Two waters pass heat through a pack of 62 plates, and 61 of them are this part.

- Copies stack at 2.3 mm pitch, every second one turned 180° in its plane.
- Four 18 mm tunnels run along the pack at x = ±21, y = ±60 mm from the plate's centre. The one other plate, a divider in 31st place, shuts the two at y = +60 mm, for two passes. Each gap takes water from the two tunnels on one side only, and the next gap from the other two.
- The pack must seal to the outside by itself and is never opened.
- A flat cover, 77.8 x 148.8 mm with 13.4 mm corners, closes each end; the rear one lies within the last plate.
- At the ends, 1.86 mm spacer rings, 23 mm across, fill the space between the cover and the plate at two tunnels.
- One circuit may hold 15 bar while the other is empty. Water is at 5 to 110 °C, with under 40 mg/L of chloride.
- A wrongly turned plate must show from outside.
- Room: 95 x 170 mm.
- 1,220,000 a year.

At 1.2 million a year this is a pressing. I use 316L strip, 0.38 mm, blanked and pressed together with 0.04 mm of copper foil that later brazes the pack. The cheaper 304 is the wrong grade for this water: at 110 °C the usual limit for it is about 10 mg/L of chloride, a quarter of what the brief allows. 316L is usually passed for 40 mg/L at that heat. The divider, covers, spacer rings and steel fittings stand in the same water, so I ask their designers for 316L too.

The floor has ridges at 60° to the flow. On a turned neighbour they cross, touch and hold the pitch, and the brazed crossings carry the pressure. Flanks slope at 47° and crests have 0.7 mm inside radius, so that the sheet can stretch; I allow 0.33 mm of wall there.

The holes at x = -21 lie on low lands and those at x = +21 on high lands, 1.88 mm apart in height. In every gap one side's lands meet and seal, and the other side's let water in. The holes are pierced after forming, which keeps them round.

The skirt leans 10.5°, since asin(0.42/2.3) makes the trays nest exactly on their foil. It is 7.5 mm high along the sides, so neighbours overlap by about 4.5 mm above the rounded foot at a groove, but by only 2.5 mm where a ridge runs out into the skirt, and 2 mm where the rim dips. The least of these is still five times the sheet's thickness. A 3 mm notch in one end's rim shows each plate's turn.

The model, in build123d:

```python
"""Channel plate."""

from functools import cache
from math import asin, copysign, cos, degrees, radians, sqrt
from build123d import *

PITCH = 2.3
SHEET, FOIL = 0.38, 0.04  # precision strip of 316L steel, +-0.015, and the copper that is pressed with it
WALL = SHEET + FOIL  # a plate is drawn with its foil on, before this runs into the joints
THINNED = 0.33  # what stretching leaves of the wall in the herringbone
WIDTH, LENGTH, CORNER = 79, 150, 14  # at the foot of the skirt
LEAN = degrees(asin(WALL / PITCH))  # the skirts nest on their foil; once it melts, ridges and lands alone set the pitch
SKIRT_SIDE, SKIRT_END = 7.5, 8.8
JOG_Y, JOG_RUN = 56, 3.5
DIP, DIP_RUN = 0.5, 4  # in the rim, before each jog
NOTCH_D = 3
NOTCHES = [0]
RIDGE_STEP = 6.2  # along the plate's edge
RIBS = range(-19, 34)  # even ones are grooves, odd ones ridges; 0 ends at the middle of the long sides
CHEVRON, FLANK = 60, 47  # ridges to the flow, flanks to the floor
CREST_R, APEX_R = 0.7, 4  # inside the crests, and round the chevrons' points
FOOT_R = (0.9, 0.6)  # outside and inside the skirt's foot
OUTER, INNER = 0, 1  # the die's side of a plate, and the punch's
PORT_X, PORT_Y = 21, 60
TUNNEL_D, LAND_R, LAND_RAMP = 18, 12, 12  # the ribs run up to the lands, so that their joints stand close round each tunnel
RIB_W = RIDGE_STEP * cos(radians(90 - CHEVRON)) / 2
HEATING_AT, TAP_AT = (-PORT_X, PORT_Y), (PORT_X, PORT_Y)
DRAIN_AT, RETURN_AT = (-PORT_X, -PORT_Y), (PORT_X, -PORT_Y)
LOWER_TUNNELS = [DRAIN_AT, RETURN_AT]
TUNNELS = [HEATING_AT, TAP_AT, *LOWER_TUNNELS]
ON_BASE = (Align.CENTER, Align.CENTER, Align.MIN)


def rib(k):
    """Where rib k starts on the middle line, the way it runs, and the stretches of it that clear the lands.
    A ridge runs toward the low lands at -x, a groove toward the high lands at +x."""
    hand = -1 if k % 2 else 1
    along, edge = Vector(0, 1).rotate(Axis.Z, -hand * CHEVRON), Vector(hand * WIDTH / 2, k * RIDGE_STEP / 2)
    apex, end = edge - along * (edge.X / along.X), edge + along * RIDGE_STEP
    tunnel = Vector(hand * PORT_X, copysign(PORT_Y, k)) - apex
    chord = (LAND_R + RIB_W) ** 2 - tunnel.cross(along).Z ** 2
    if chord < 0:
        return apex, along, end, None
    stop, resume = [apex + along * (tunnel.dot(along) + way * sqrt(chord)) for way in (-1, 1)]
    return apex, along, stop, (resume, end) if -JOG_Y < edge.Y < 0 else None


@cache
def herringbone():
    """Plan of the ridges and the high lands, at half their height: one line that winds round every rib's nose."""
    ribs, bends, noses = [rib(k) for k in RIBS], [], []
    for apex, along, end, _ in ribs:
        across = along.rotate(Axis.Z, copysign(90, along.X))
        bends.append(apex + (0, RIDGE_STEP / 4))
        noses.append([end + way * RIB_W / 2 for way in (-across, along, across)])
    with BuildSketch() as high:
        with BuildLine():
            for nose in noses:
                ThreePointArc(*nose)
            for nose, bend, following in zip(noses, bends, noses[1:]):
                FilletPolyline(nose[-1], bend, following[0], radius=APEX_R)
            FilletPolyline(noses[-1][-1], bends[-1], (WIDTH, LENGTH), noses[0][0] - ribs[0][1] * WIDTH, noses[0][0], radius=APEX_R)
        make_face()
        for _, along, _, stub in ribs:
            if stub:
                SlotCenterPoint((stub[0] + stub[1]) / 2, stub[1], RIB_W, mode=Mode.ADD if along.X < 0 else Mode.SUBTRACT)
    return high.sketch


def flared(outline, height, angle):
    """A prism whose walls lean outward by the angle."""
    with BuildPart() as prism:
        extrude(outline, height, dir=(0, 0, 1))
        draft(prism.faces().filter_by(Axis.Z, reverse=True), Plane.XY, -angle)
    return prism.part


@cache
def tray(side):
    """The room inside the OUTER or the INNER face of a plate."""
    low = side * THINNED
    high = low + PITCH - THINNED
    inset = side * WALL / cos(radians(LEAN))
    skirt = flared(RectangleRounded(WIDTH - 2 * inset, LENGTH - 2 * inset, CORNER - inset), SKIRT_END + 2 * PITCH, LEAN)
    tunnel, corner = Vector(PORT_X, PORT_Y), Vector(WIDTH / 2 - CORNER, LENGTH / 2 - CORNER)
    land = flared(SlotCenterPoint((tunnel + corner) / 2, corner, 2 * LAND_R), WALL - THINNED, LAND_RAMP - 90)
    ridges = herringbone()
    with BuildPart() as room:
        with Locations((0, 0, low)):
            Box(3 * WIDTH, 3 * LENGTH, 2 * SKIRT_END, align=ON_BASE)
        extrude(ridges, high, dir=(0, 0, 1), mode=Mode.SUBTRACT)
        flanks = room.faces().filter_by_position(Axis.Z, PITCH / 4, 3 * PITCH / 4)
        draft(flanks, Plane.XY.offset(PITCH / 2 + (low - THINNED / 2) / cos(radians(FLANK))), FLANK - 90)
        fillet(room.edges().filter_by(GeomType.CIRCLE).group_by(Axis.Z)[-1], CREST_R + low)
        fillet(room.edges().filter_by(GeomType.CIRCLE).group_by(Axis.Z)[0], CREST_R + THINNED - low)
        add(skirt, mode=Mode.INTERSECT)
        walls = room.faces().filter_by_position(Axis.Z, PITCH + 1, SKIRT_END)
        fillet(walls.edges().filter_by_position(Axis.Z, -1, PITCH + 1), FOOT_R[side])
        # The lands keep the whole wall: the tools are relieved behind them, so that the thinned crests come level with them.
        with Locations(Pos(Z=low) * Rot(Z=180) if side == INNER else Pos(Z=high) * Rot(X=180)):
            add([land, land.mirror(Plane.XZ)], mode=Mode.SUBTRACT if side == INNER else Mode.ADD)
    return room.part


@cache
def pressing():
    outer, inner = tray(OUTER), tray(INNER)
    with BuildPart() as pressed:
        add(outer)
        add(inner, mode=Mode.SUBTRACT)
        # the rim dips, then steps up round both ends
        with BuildSketch(Plane.YZ):
            Polygon((0, SKIRT_SIDE), (JOG_Y - DIP_RUN, SKIRT_SIDE), (JOG_Y, SKIRT_SIDE - DIP), (JOG_Y + JOG_RUN, SKIRT_END),
                    (LENGTH, SKIRT_END), (LENGTH, 2 * SKIRT_END), (0, 2 * SKIRT_END), align=None)
            mirror(about=Plane.YZ)
        extrude(amount=WIDTH, both=True, mode=Mode.SUBTRACT)
    return pressed.part


tunnels = TUNNELS
notches = NOTCHES

shell = pressing()
with BuildPart() as pierced:
    add(shell)
    with BuildSketch(Plane.XZ):
        with Locations(*[(x, SKIRT_END) for x in notches]):
            Circle(NOTCH_D / 2)
    extrude(amount=LENGTH, mode=Mode.SUBTRACT)
    with Locations(*tunnels):
        Hole(TUNNEL_D / 2, SKIRT_END)

result = pierced.part
```
